Carriage that carries a vacuum valve's gate up and down and presses it shut. Heights are from the bore axis, valve shut; depths are forward from the case's back wall.

- **Gate:** drawn back, it rests on the carriage 8.7 mm from the wall. Four 5 mm thick links at x = ±33.4 join it to 4 mm axles at heights +28.3 and −21.7, depth 4.7. An E-clip on each axle, 7 mm across and 0.6 mm thick, sits at the link's inner side.
- **Wheels:** on the same axles, from x = ±52.6 outward.
- **Drive link:** 6 mm stud at x = 0, height +65.9, pressed in from the back, its head 7.5 mm across and 1 mm thick; the link's back face is at depth 8.0.
- **Guide rollers:** 4 mm pins at x = ±54.05, height +65.9, pressed in from the back, their heads 5.5 mm across and 1 mm thick.
- **Return spring:** 5.6 mm outside, 48 mm long, upright at depth 4.7, on a 3 mm gate peg at −31. The peg shifts 3.2 mm downward.
- **Load:** 630 N per axle, in at x = ±33, out at ±58.
- **Room:** 128 mm wide. Raised 115 mm, it clears the 100 mm bore.
- **Environment:** 10⁻¹⁰ mbar, 200 °C bake, no trapped gas.
- **Quantity:** 300 a year.

Depth decides this part: there are 8.7 mm between the drawn-back gate and the wall. An 8 mm plate leaves 0.7 mm behind it. The outline is laser cut from 304, which stands the bake and needs no coating; pockets and bores are then milled and drilled.

The axle holes run in from the edges at mid-thickness, with 2 mm of steel on either side. The 6 mm spring bore rises from the bottom edge and leaves 1 mm. Four openings, 6.2 mm wide, let the gate links swing inside the plate, and a slot gives the peg its 3.2 mm.

The wheels bend the plate with 2 × 630 N × 25 mm = 31.5 N·m. Through the link openings and windows about 700 mm³ remains, so the stress is 45 MPa.

A step 0.9 mm deep in the front gives the drive link 0.2 mm of clearance. Recesses in the back sink the stud heads clear of the wall. Small cross holes vent the blind bores.

CAD program (FreeCAD, mm):

```python
"""Carriage. Y is the height from the bore axis; Z points forward from the plate's front, which lies 8.7 mm from the back wall."""

import math

import FreeCAD as App
import Part
from FreeCAD import Vector

PORT_Z = 76
ROOM = 21
RAIL_X = 59
SEAT_PROUD = 0.5
PIVOT = Vector(-46, 273, 0)
LEVER_L = 89
LOWER_L = 50
OVER_CENTRE = 3
LINK_R = 6.5
PIN_D = 6
SPAN = math.sqrt(LEVER_L**2 + LOWER_L**2 + 2 * LEVER_L * LOWER_L * math.cos(math.radians(OVER_CENTRE)))
LEVER_A = -math.degrees(math.acos(-PIVOT.x / SPAN) + math.asin(LOWER_L * math.sin(math.radians(OVER_CENTRE)) / SPAN))
KNEE = PIVOT + App.Rotation(Vector(0, 0, 1), LEVER_A).multVec(Vector(LEVER_L, 0, 0))
STUD = KNEE + App.Rotation(Vector(0, 0, 1), LEVER_A + OVER_CENTRE).multVec(Vector(LOWER_L, 0, 0))
GATE_T = 9.8
SEAT_GAP = 0.15
LIFT = 1.85
TOGGLE_L = 10
TOGGLE_X = 33
TOGGLE_Z = 25
AXLE_D = 4
GATE_PIN_IN = 3.6
NEST_W = 6.2
NEST_L = 15
HOLE_END_X = 22
VENT_D = 2
CARRIAGE_NEST_UP = 1
CARRIAGE_W, CARRIAGE_T, CROSSBAR_W, CROSSBAR_H, CROSSBAR_STEP = 105, 8, 122, 13, 0.9
WHEEL_D = 9.4
AXLE_HEAD = 1
PEG_Z = -31
PEG_D = 3
SPRING_L = 48
SPRING_BORE = 6
GATE_Y = -ROOM / 2 + SEAT_PROUD + SEAT_GAP + GATE_T  # the gate's back
CARRIAGE_Y = GATE_Y + LIFT  # the carriage's front
AXLE_Y, GATE_PIN_Y = CARRIAGE_Y + CARRIAGE_T / 2, GATE_Y - GATE_PIN_IN
TOGGLE_SHUT, TOGGLE_OPEN = [math.degrees(math.acos((AXLE_Y - GATE_PIN_Y - lift) / TOGGLE_L)) for lift in (0, LIFT)]
AXLE_UP = TOGGLE_L * math.sin(math.radians(TOGGLE_SHUT))
OVERTRAVEL = TOGGLE_L * math.sin(math.radians(TOGGLE_OPEN)) - AXLE_UP
ROLLER_X = RAIL_X - WHEEL_D / 2 - 0.25
CROSSBAR_Z, CARRIAGE_FOOT, SPRING_SEAT = STUD.y - PORT_Z, -40, PEG_Z + PEG_D / 2 + SPRING_L
CORNERS = [(side, z) for z in (-TOGGLE_Z, TOGGLE_Z) for side in (1, -1)]
LINK_STUD = (PIN_D, 7.5)
ROLLER_STUD = (AXLE_D, 5.5)
STUD_PLACES = {LINK_STUD: [(0, CROSSBAR_Z)], ROLLER_STUD: [(-ROLLER_X, CROSSBAR_Z), (ROLLER_X, CROSSBAR_Z)]}


def disc(d, z0, z1, x, y):
    return Part.makeCylinder(d / 2, z1 - z0, Vector(x, y, z0))


def round_corners(solid, radius):
    """Fillet the upright edges of a plate."""
    uprights = [e for e in solid.Edges if abs(e.Vertexes[0].Z - e.Vertexes[-1].Z) > 0.1]
    return solid.makeFillet(radius, uprights)


def slot(a, b, width):
    """A slot through the carriage, its end arcs centred on a and b."""
    along = (b - a) * (width / 2 / (b - a).Length)
    across = Vector(-along.y, along.x, 0)
    outline = Part.Wire([
        Part.LineSegment(a - across, b - across).toShape(),
        Part.Arc(b - across, b + along, b + across).toShape(),
        Part.LineSegment(b + across, a + across).toShape(),
        Part.Arc(a + across, a - along, a - across).toShape(),
    ])
    return Part.Face(outline).extrude(Vector(0, 0, -CARRIAGE_T))


def carriage_blank():
    x, bar_x = CARRIAGE_W / 2, CROSSBAR_W / 2
    bar_low, bar_top = CROSSBAR_Z - CROSSBAR_H / 2, CROSSBAR_Z + CROSSBAR_H / 2
    outline = Part.makePolygon([
        Vector(-x, CARRIAGE_FOOT, 0),
        Vector(x, CARRIAGE_FOOT, 0),
        Vector(x, bar_low, 0),
        Vector(bar_x, bar_low, 0),
        Vector(bar_x, bar_top, 0),
        Vector(-bar_x, bar_top, 0),
        Vector(-bar_x, bar_low, 0),
        Vector(-x, bar_low, 0),
        Vector(-x, CARRIAGE_FOOT, 0),
    ])
    blank = round_corners(Part.Face(outline).extrude(Vector(0, 0, -CARRIAGE_T)), 2)
    reach = (36 - 14) / 2
    for x in (-26, 26):
        blank = blank.cut(slot(Vector(x - reach, 48, 0), Vector(x + reach, 48, 0), 14))  # pumping windows
    return blank


def nests(up):
    """Room for the four toggles and their clips."""
    rooms = []
    for side, z in CORNERS:
        corner = Vector(side * TOGGLE_X - NEST_W / 2, z + up - NEST_L / 2, -CARRIAGE_T)
        rooms.append(round_corners(Part.makeBox(NEST_W, NEST_L, CARRIAGE_T, corner), 2.2))
    return rooms


def peg_slot():
    y = PEG_Z + (2 - OVERTRAVEL) / 2
    reach = (OVERTRAVEL + 2.5) / 2
    return slot(Vector(0, y - reach, 0), Vector(0, y + reach, 0), PEG_D + 0.6)


def link_relief():
    corner = Vector(-70 / 2, CROSSBAR_Z - LINK_R - 1, -CROSSBAR_STEP)
    return round_corners(Part.makeBox(70, CROSSBAR_H + 6, CROSSBAR_STEP, corner), 5.5)


carriage = carriage_blank()
carriage = carriage.cut(link_relief())
for room in nests(CARRIAGE_NEST_UP):
    carriage = carriage.cut(room)
carriage = carriage.cut(peg_slot())
carriage = carriage.cut(Part.makeCylinder(
    SPRING_BORE / 2, SPRING_SEAT - CARRIAGE_FOOT, Vector(0, SPRING_SEAT, -CARRIAGE_T / 2), Vector(0, -1, 0)))
carriage = carriage.cut(disc(VENT_D, -CARRIAGE_T / 2, 0, 0, SPRING_SEAT - 3))
for (shaft, head_d), places in STUD_PLACES.items():
    for x, y in places:
        carriage = carriage.cut(disc(shaft, -CARRIAGE_T, 0, x, y))
        carriage = carriage.cut(disc(head_d + 0.5, -CARRIAGE_T, AXLE_HEAD - CARRIAGE_T, x, y))
for side, z in CORNERS:
    carriage = carriage.cut(Part.makeCylinder(
        AXLE_D / 2, CARRIAGE_W / 2, Vector(side * HOLE_END_X, z + AXLE_UP, -CARRIAGE_T / 2), Vector(side, 0, 0)))
    carriage = carriage.cut(disc(VENT_D, -CARRIAGE_T / 2, 0, side * (HOLE_END_X + 1.5), z + AXLE_UP))

result = carriage.removeSplitter()
Part.show(result)
```
